This part joins the two swinging sides of a small show rover and carries its tether. Five a year. Measure from its middle.

- Each side turns on two bearings, 12 mm bore and 6 mm wide. They fill 107 to 113 mm and 138 to 144 mm. Keep the sides on, with slight end play.
- From 97 to 106.5 mm the shaft passes an 18 mm bore.
- At 100.5 mm each way a 5 mm hardened dowel stands across it, horizontal, as a swing stop.
- Two P-clips with 12 mm bands and M5 screws sit 34 mm to one side and 46 mm to the other. What they grip must hang straight below the shaft. Its centre is 10.3 mm off the clip's seat and 15.5 mm from the screw for the first, 5.3 and 11.5 mm for the second.

Loads: 250 N down at the middle, with the wheels 178.5 mm out each way; separately, 34 N·m of bending from either side. Indoor use.

Bending sets the size. The bearings fix 12 mm journals, where 34 N·m gives 34,000/170 = 200 MPa. That calls for 7075-T6, which yields near 500 MPa. Between the sides I go up to 16 mm, which leaves 1 mm all round in the 18 mm bore and makes a shoulder for the inner bearings.

The journals end at 144.2 mm, so a washer under an M5 screw in each end leaves 0.2 mm of play.

Each clip sits in a notch 12.4 mm long, which keeps its band from twisting. The floor is 6 mm from the axis and turned 45° from the dowels. The grips then hang at atan(15.5/16.3) = 44° and atan(11.5/11.3) = 46° from the seat's normal, so both are plumb to about 1°. The tapped notch keeps about 180 mm³ in its weakest direction: 190 MPa, no worse than the journals.

The bar is turned at both ends, then milled, tapped and reamed for the dowels.

The model, in CadQuery:

```python
"""Cross shaft, along z from its middle. The notches face -y. In use the dowels lie level, so down is midway between +x and -y."""

import cadquery as cq

ROCKER_Y = 124  # middle plane of a rocker and its bogies
PITCH = {3: 0.5, 4: 0.7, 5: 0.8}
ROCKER_BEARING = (12, 24, 6, 15.8)  # 6901
SLIP = 0.02  # taken off a journal or pilot
PRESS = 0.02
LEAD_IN = 0.4
BEAM_W = 30
FLANGE_T = 5
BARREL_L = BEAM_W + 2
LUG_H = 7
SHAFT_D = 16
SHAFT_THREAD = 11
SHAFT_SHOULDER = ROCKER_Y + BEAM_W / 2 - BARREL_L
SHAFT_END = ROCKER_Y + BEAM_W / 2 + FLANGE_T + 0.2  # with end play
SHAFT_FLAT, SHAFT_FLAT_L, CLAMP_TURN = 6, 12.4, 45  # two notches key the clamps, turned so that plug and tether hang plumb under the shaft
DOWEL_D = 5
DOWEL_Y = ROCKER_Y - BEAM_W / 2 - FLANGE_T - LUG_H / 2
SOCKET_CLAMP_Y = -34
TETHER_CLAMP_Y = 46


def drill_depth(d, thread):
    return thread + 3 * PITCH[d]


def tapped_hole(part, face, d, thread):
    part = part.faces(face).workplane(centerOption="ProjectedOrigin", origin=(0, 0, 0)).hole(d, thread)
    return (
        part.faces(face)
        .workplane(centerOption="ProjectedOrigin", origin=(0, 0, 0))
        .hole(d - PITCH[d], drill_depth(d, thread))
    )


journal = ROCKER_BEARING[0] - SLIP
body = cq.Workplane("XY").cylinder(2 * SHAFT_SHOULDER, SHAFT_D / 2).edges("%CIRCLE").chamfer(LEAD_IN)
journals = cq.Workplane("XY").cylinder(2 * SHAFT_END, journal / 2).edges("%CIRCLE").chamfer(LEAD_IN)
shaft = body.union(journals)

for face in (">Z", "<Z"):
    shaft = tapped_hole(shaft, face, 5, SHAFT_THREAD)

dowels = (
    cq.Workplane("YZ", origin=(-SHAFT_D, 0, 0))
    .pushPoints([(0, end * DOWEL_Y) for end in (-1, 1)])
    .circle((DOWEL_D - PRESS) / 2)
    .extrude(2 * SHAFT_D)
    .rotate((0, 0, 0), (0, 0, 1), CLAMP_TURN)
)
shaft = shaft.cut(dowels)

clamps = [(0, -y) for y in (SOCKET_CLAMP_Y, TETHER_CLAMP_Y)]
notches = (
    cq.Workplane("XZ", origin=(0, -SHAFT_FLAT, 0))
    .pushPoints(clamps)
    .rect(SHAFT_D, SHAFT_FLAT_L)
    .extrude(SHAFT_D)
)
screws = (
    cq.Workplane("XZ", origin=(0, SHAFT_D, 0))
    .pushPoints(clamps)
    .circle(5 / 2)  # M5
    .extrude(2 * SHAFT_D)
)
shaft = shaft.cut(notches).cut(screws)

result = shaft
```
